This plate closes the rear end of a 5 t rail cart's welded frame. Sizes are in mm from the cart's centre line and the rail top.

- It joins the deck's underside (488 high, 2000 wide), side bands 378 to 488 high, and two box beams 520 to 760 out, whose lower edge is at 245. Three ribs under the deck, 20 thick and 388 to 488 high, meet its inner face at the centre line and 260 to each side; the gas must get out between them.
- A battery pack 804 wide leaves through it to the rear. Lifted, its top is at 376; its side lips, 960 wide, reach 225 with their nuts.
- At 475 left, seen from the cart's front, a sensor head of 47 (326 high) and a beacon of 56 x 26 (365 high) look out. The sensor's lens, 37 across, lies 5 behind the plate's outer face and sees 140° sideways.
- Battery gas needs at least 60 cm² right under the deck.
- A removable sheet cover, 910 wide and from 60 to 430 high, must be held on the outer face. It is 5 thick, and cut away beside the sensor from 427 outward, 293 to 387 high, to keep out of its view.
- 60 a year.

The battery decides the shape. Its opening is 830 wide and reaches up to 390, which leaves 13 each side and 14 above the lifted pack. It is open at the bottom, because the pack's lips pass under the plate.

The plate is laser-cut from 20 mm S235, as all its features are plain outlines. The lower corners slant from the beams up to the bands. The window is 66 x 80: at 70° to the side, the view from the lens's rim reaches 18.5 + 5 x tan 70° = 32 from its axis where it leaves the plate, so it just clears the edge at 33. Four notches of 120 x 15 along the top edge, with rounded corners, give 70 cm², at the highest point, where hydrogen gathers.

Six M8 threads hold the cover, 22 outside the opening's edges. The plate's thickness gives them 20 of thread, so no nuts are needed behind it.

The model, in CadQuery:

```python
"""Rear plate, seen from the cart's front. Y is the height over the wheel flanges' lowest point, 20 below the rail top; Z runs from the outer face toward the front."""

import cadquery as cq

FLANGE_H = 20
RAIL = FLANGE_H  # off its track the cart stands on its flanges
DECK_W = 2000
DECK_T = 12
TOP = RAIL + 500
UNDER = TOP - DECK_T
SIDES = (1, -1)
END_T, END_Z = 20, TOP - 255
BAND_H = 110
BAND_Z = UNDER - BAND_H
END_CORNER = 40
OPENING_Z = TOP - 110
WINDOW_X, WINDOW_Z, WINDOW_W, WINDOW_H, WINDOW_R = -475, TOP - 160, 66, 80, 10
BATTERY_OPENING_W = 830  # the battery leaves through the rear plate
COVER_W = 910
COVER_HIGH = OPENING_Z + 40
COVER_EDGE = 18
COVER_SCREWS = [(s * x, z) for s in SIDES for x, z in ((COVER_W / 2 - COVER_EDGE, END_Z + 24), (COVER_W / 2 - COVER_EDGE, COVER_HIGH - COVER_EDGE), (145, COVER_HIGH - COVER_EDGE))]
VENT_X, VENT_W, VENT_H = (130, 350), 120, 15
BEAM_OUT = 760


def both_sides(half):
    """An outline that is symmetric about x = 0, from its right half."""
    return [*half, *((-x, y) for x, y in reversed(half))]


def block(length, width, height, at, r):
    return cq.Workplane("XY").pushPoints(at).rect(length, width).extrude(height).edges("|Z").fillet(r)


END_EDGE = [(BEAM_OUT, END_Z), (DECK_W / 2 - END_CORNER, BAND_Z), (DECK_W / 2, BAND_Z), (DECK_W / 2, UNDER)]

drilled = True

plate = (
    cq.Workplane("XY")
    .polyline(both_sides([(BATTERY_OPENING_W / 2, OPENING_Z), (BATTERY_OPENING_W / 2, END_Z), *END_EDGE]))
    .close()
    .extrude(END_T)
    .edges("|Z")
    .filter(lambda e: abs(e.Center().y - OPENING_Z) < 0.1)
    .fillet(5)
    .cut(block(WINDOW_W, WINDOW_H, END_T, [(WINDOW_X, WINDOW_Z)], WINDOW_R))
    .cut(block(VENT_W, 2 * VENT_H, END_T, [(s * x, UNDER) for x in VENT_X for s in SIDES], WINDOW_R))
)
if drilled:
    plate = plate.faces(">Z").workplane(origin=(0, 0, 0)).pushPoints(COVER_SCREWS).hole(8)

result = plate
```
